The pilot arms a drone from behind, with a button on a small lamp module at its tail. The module needs a firm, weatherproof holder under the belly plate.

Datum: the plate's underside is z = 0, down is negative; x = 0 is the centre line, tail -y.
- Plate: edge at radius 153 from the origin; M3 screws come down through it at (±10, -133), reaching 6.5 mm below.
- Cable: 3.5 mm, passes the plate at (0, -138) through an 8 mm hole.
- Module: 23.8 x 7.8 mm, 16.5 mm deep, R3.5 corners; bonded in, facing the tail. The cable leaves its back.
- Load: a thumb on the button.
- Rain and hosing; water must not collect round the cable.

200 a year.

The module has to face backward while its cable goes up, so the housing needs a pocket from the tail and a chamber from above that meet inside. It is a block of 32 x 40 x 14 mm, milled from aluminium 6061-T6: with 200 a year and openings from two directions, milling avoids a mould.

The pocket is 24 x 8 mm and 18 mm deep, which leaves 0.1 mm of glue round the module and 3 mm of metal above and below. The chamber is a slot 8 mm wide and 22 mm long, cut 11 mm down from the top. It opens into the pocket's inner end and gives the cable room to turn upward.

The slot's outer end lies 3 mm beyond the plate's edge, so rain can enter there; a 3 mm hole under the cable's rise drains the chamber. The two screws thread straight into the block. Its tail face lies at y = -168, 15 mm beyond the plate's edge, where lamp and button are easy to see and reach.

CAD program (FreeCAD, mm):

```python
"""Lamp housing. Its top face is z = 0; x and y are the aircraft's."""

import FreeCAD as App
import Part
from FreeCAD import Vector

CABLE_HOLE_D = 8
LAMP, LAMP_Y, LAMP_POCKET, LAMP_SCREW_AT = (32, 40, 14), -148, (24, 8, 18), (10, -133)
LAMP_CABLE_Y, LAMP_CHAMBER, LAMP_CHAMBER_Y, LAMP_DRAIN_D = -138, (22, 11), -145, 3  # the lead leaves the lamp's back and rises through a drained chamber
LAMP_SCREWS = [(side * LAMP_SCREW_AT[0], LAMP_SCREW_AT[1]) for side in (1, -1)]

front = LAMP_Y - LAMP[1] / 2
housing = Part.makeBox(*LAMP, Vector(-LAMP[0] / 2, front, -LAMP[2]))
housing = housing.makeFillet(2, [e for e in housing.Edges if e.BoundBox.ZLength > 1])

width, height, depth = LAMP_POCKET
pocket = Part.makeBox(width, depth, height, Vector(-width / 2, front, -LAMP[2] / 2 - height / 2))
pocket = pocket.makeFillet(3.5, [e for e in pocket.Edges if e.BoundBox.YLength > 1])

r = CABLE_HOLE_D / 2
y1 = LAMP_CHAMBER_Y - LAMP_CHAMBER[0] / 2 + r
y2 = LAMP_CHAMBER_Y + LAMP_CHAMBER[0] / 2 - r
slot = Part.Wire([
    Part.LineSegment(Vector(r, y1, 0), Vector(r, y2, 0)).toShape(),
    Part.Arc(Vector(r, y2, 0), Vector(0, y2 + r, 0), Vector(-r, y2, 0)).toShape(),
    Part.LineSegment(Vector(-r, y2, 0), Vector(-r, y1, 0)).toShape(),
    Part.Arc(Vector(-r, y1, 0), Vector(0, y1 - r, 0), Vector(r, y1, 0)).toShape(),
])
chamber = Part.Face(slot).extrude(Vector(0, 0, -LAMP_CHAMBER[1]))

housing = housing.cut(pocket).cut(chamber)
housing = housing.cut(Part.makeCylinder(LAMP_DRAIN_D / 2, LAMP[2] + 2, Vector(0, LAMP_CABLE_Y, -LAMP[2] - 1)))
for x, y in LAMP_SCREWS:
    housing = housing.cut(Part.makeCylinder(3 / 2, LAMP[2] + 2, Vector(x, y, -LAMP[2] - 1)))

result = housing.removeSplitter()
Part.show(result)
```
